We need the piece that joins a robot arm's round column to its base plate. Heights count from the seat in the plate, a round recess 144 mm across and 2.5 deep.

- **Plate:** eight countersunk M4 × 12 screws come up through 5.5 mm of plate, on a 136 mm circle, the first at 22.5°.
- **Column:** a tube of 144 mm bore and 3 mm wall slides down over your piece to the plate's top. It has six holes for M4 × 8 countersunk screws at 43.5 mm, the first at 30°, and six at 59.5 mm, the first at 0°.
- **Room:** keep 120 mm clear inside for a circuit board and its leads. Stay below 72 mm, where a connector's nut sits.
- **Load:** up to 157 N m of tilt and 157 N m of twist.

Service fitters lift the column off and put it back. It works indoors and dry. We make 100 a year.

A ring inside the column meets every interface, so I turn it from 6061-T6 tube and then drill and tap it. It is 65 mm high and 143.92 across, which leaves 0.08 mm in the column's bore.

The foot of the ring is 8 mm thick, so an M4 on the 136 mm circle has about 2 mm of metal on either side. Tilt pulls the worst plate screw with 2 × 157 / (8 × 0.068) = 577 N.

Higher up, the bore opens to 134.5. That leaves a 4.7 mm wall, all of it thread for the radial screws. Twist puts 157 / 0.072 / 12 = 182 N on each.

Between 13 and 38.5 mm up, the outside is relieved to 138.5. The column then slides on two lands instead of the full height, and the ring is lighter. The 2 mm wall left there sees only about 5 MPa in bending. A 1 mm chamfer at the top leads the column on.

CAD program (FreeCAD, mm):

```python
"""Base foot. A ring on the plate that takes the column's two rings of screws. z = 0 is the plate's underside, 5.5 below the seat"""

import FreeCAD as App
import Part
from FreeCAD import Vector

PLAY = 0.04  # on each side of the ring, in the column's bore and the plate's recess
LEAD_IN = 0.5
SUNK = 0.2  # countersunk heads below the surface
METRIC = {  # pitch, clearance hole, cap head across, key
    2: (0.4, 2.4, 3.8, 1.5), 2.5: (0.45, 2.9, 4.5, 2), 3: (0.5, 3.4, 5.5, 2.5),
    4: (0.7, 4.5, 7, 3), 5: (0.8, 5.5, 8.5, 4), 8: (1.25, 9, 13, 6),
}
FOOT_SCREW = (4, 12)
TUBE_SCREW = (4, 8)
PLATE_FLOOR = 5.5
BASE_BORE, FOOT_BORE, FOOT_UPPER_BORE, FOOT_WAIST = 144, 128, 134.5, 138.5
FOOT_TOP, FOOT_ANGLES = 70.5, [22.5 + 45 * k for k in range(8)]
FOOT_RELIEF = (18.5, 44)
FOOT_RINGS = [(49, 30), (65, 0)]
UP = Vector(0, 0, 1)


def profile(*corners):
    """Half section of a round piece: corners (diameter, z), or (diameter, z, chamfer)."""
    points = []
    for before, (d, z, *size), after in zip([corners[-1], *corners], corners, [*corners[1:], corners[0]]):
        at = Vector(d / 2, 0, z)
        if size:
            for other in (before, after):
                along = Vector(other[0] / 2, 0, other[1]) - at
                along.normalize()
                points.append(at + along * size[0])
        else:
            points.append(at)
    return Part.Face(Part.makePolygon(points + [points[0]]))


def circle_of(diameter, angles, z=0):
    return [App.Rotation(UP, a).multVec(Vector(diameter / 2, 0, z)) for a in angles]


def radial(radius, z, first, count=6):
    """Places round a cylinder, each with its direction pointing inward."""
    points = circle_of(2 * radius, [first + 360 / count * k for k in range(count)], z)
    return [(p, Vector(-p.x, -p.y, 0)) for p in points]


def tapped(places, screw, reach, blind=True):
    """Threads for a screw that goes in by reach; a blind one runs 1.6 pitches further."""
    pitch = METRIC[screw][0]
    r, depth = screw / 2, reach + 1.6 * pitch * blind
    holes = []
    for point, direction in places:
        holes.append(Part.makeCylinder(r, depth, point, direction))
        if blind:
            holes.append(Part.makeCylinder(r - pitch / 2, depth + 1.6 * pitch, point, direction))
    return holes


def base_screws(rings, radius):
    return [place for z, first in rings for place in radial(radius, z, first)]


FOOT_CIRCLE = (BASE_BORE + FOOT_BORE) / 2


def base_foot_holes():
    wall = (BASE_BORE - FOOT_UPPER_BORE) / 2 + 1.5
    return [
        *tapped([(p, UP) for p in circle_of(FOOT_CIRCLE, FOOT_ANGLES, PLATE_FLOOR)], FOOT_SCREW[0], FOOT_SCREW[1] + SUNK - PLATE_FLOOR),
        *tapped(base_screws(FOOT_RINGS, BASE_BORE / 2), TUBE_SCREW[0], wall, blind=False),
    ]


outside, (low, high) = BASE_BORE - 2 * PLAY, FOOT_RELIEF
part = profile(
    (FOOT_BORE, PLATE_FLOOR, LEAD_IN), (outside, PLATE_FLOOR, LEAD_IN), (outside, low), (FOOT_WAIST, low), (FOOT_WAIST, high), (outside, high),
    (outside, FOOT_TOP, 1), (FOOT_UPPER_BORE, FOOT_TOP, LEAD_IN), (FOOT_UPPER_BORE, low - 2), (FOOT_BORE, low - 2),
).revolve(Vector(0, 0, 0), UP, 360)

result = part.cut(base_foot_holes()).removeSplitter()
Part.show(result)
```
